This is the output of a robot's wrist, to which every tool is bolted. Measured back from its front end in mm, tools need a 62 pilot standing 5 proud of a 100 face, eight M4 threads on a 56 circle and a 4 mm pin at 28 radius. A seal for a 100 shaft runs between 5 and 9, and a bearing with a 90 bore sits between 15 and 23. A ring gear with a 55 bore is screwed on behind by eight M3 on a 62.5 circle. Further back a seal for a 55 shaft runs at about 50 to 55. A hose and a cable pass through a 50 way. Loads are 12 kg, 22 N m of tilting and 9.8 N m of twist. The wrist is washed. Output is 1,500 a year.

Two seals and a bearing run on this piece, so it is steel: C45 turned from tube and ground on its running surfaces. Against the washing it needs nickel plating.

Behind the tool face the diameters step down towards the rear, so bearing and gear go on from behind. The 90 mm seat ends 0.4 mm before the bearing does. When the ring gear is screwed up, it clamps the inner ring against the 96 mm shoulder and needs no nut. A 55 mm tube runs back to 56.5 mm, which centres the gear and gives the rear seal its track.

The tight spot is the tool face. Between the 50 mm way and the 62 mm pilot only 6 mm of ring is left, so an M4 thread has 1 mm of metal on each side. At 22 N m a screw sees about 4 × 22 / (8 × 0.056) = 200 N, which steel threads 8 mm deep can take.

CAD program (CadQuery, mm):

```python
"""Flange."""

import math
import cadquery as cq


def polar(r, angle, centre=(0, 0)):
    return centre[0] + r * math.cos(math.radians(angle)), centre[1] + r * math.sin(math.radians(angle))


def ring(d, count, first=0, centre=(0, 0)):
    """Spots on a bolt circle."""
    return [polar(d / 2, first + 360 * k / count, centre) for k in range(count)]


PASSAGE_R = 25
LEAD = 0.5
SLIP = 0.02
PITCH = {3: 0.5, 4: 0.7, 5: 0.8, 6: 1, 8: 1.25, 10: 1.5, 16: 2}
FLANGE_BEARING_BORE = 90
FLANGE_SEAL_BORE = 100
RING_SPOTS = ring(62.5, 8)
TOOL_SPOTS, TOOL_PIN, TOOL_PILOT = ring(56, 8, 22.5), (0, 28), 62
MARK_D = 2.5
MARK_DEPTH = 2


def chamfered(profile):
    """The corners (r, z) of a turned profile; a third number is a chamfer."""
    out = []
    for k, (r, z, *size) in enumerate(profile):
        if size:
            for other in (profile[k - 1], profile[(k + 1) % len(profile)]):
                t = size[0] / math.dist((r, z), other[:2])
                out.append((r + (other[0] - r) * t, z + (other[1] - z) * t))
        else:
            out.append((r, z))
    return out


def spun(profile):
    """A solid of revolution."""
    return cq.Workplane("XZ").polyline(chamfered(profile)).close().revolve(360, (0, 0, 0), (0, 1, 0))


def core_drill(m, pitch):
    return round(m - pitch + 0.01, 1)


def tapped(m, depth):
    """The room that a tapped hole takes, with its mouth at z = 0."""
    r, core, end = m / 2, core_drill(m, PITCH[m]) / 2, -depth - 2 * PITCH[m]
    return spun([(0, 2), (r, 2), (r, -depth), (core, -depth), (core, end), (0, end - 0.36 * core)])


def reamed(d, depth):
    """The room that a reamed hole takes, with its mouth at z = 0."""
    r = d / 2
    return spun([(0, 0), (r, 0), (r, -depth), (r - 0.1, -depth), (r - 0.1, -depth - 1), (0, -depth - 1 - 0.36 * r)])


def drilled(d, depth):
    """The room that a plain hole takes, with its mouth at z = 0."""
    r = d / 2
    return spun([(0, 2), (r, 2), (r, -depth), (0, -depth - 0.6 * r)])


def at_spots(tool, spots):
    return cq.Workplane("XY").pushPoints(spots).eachpoint(lambda loc: tool.val().moved(loc))


FLANGE = [(PASSAGE_R, -56.5, LEAD), (27.5, -56.5, 0.8), (27.5, -22.6), (FLANGE_BEARING_BORE / 2, -22.6, LEAD), (FLANGE_BEARING_BORE / 2, -15), (48, -15), (48, -11.8), (FLANGE_SEAL_BORE / 2, -11.8),
          (FLANGE_SEAL_BORE / 2, -5, 0.8), (TOOL_PILOT / 2 - SLIP, -5), (TOOL_PILOT / 2 - SLIP, 0, 0.3), (PASSAGE_R, 0, 0.3)]

tool_screws = at_spots(tapped(4, 8), TOOL_SPOTS)
tool_pin = reamed(4, 6).translate((*TOOL_PIN, 0))
# the ring screws enter from below
ring_screws = at_spots(tapped(3, 8).rotate((0, 0, 0), (1, 0, 0), 180).translate((0, 0, -22.6)), RING_SPOTS)
# one of two drilled marks that stand in line across a joint when it is at zero
zero_mark = drilled(MARK_D, MARK_DEPTH).translate((-47, 0, -5))

result = (
    spun(FLANGE)
    .cut(tool_screws)
    .cut(tool_pin)
    .cut(ring_screws)
    .cut(zero_mark)
)
```
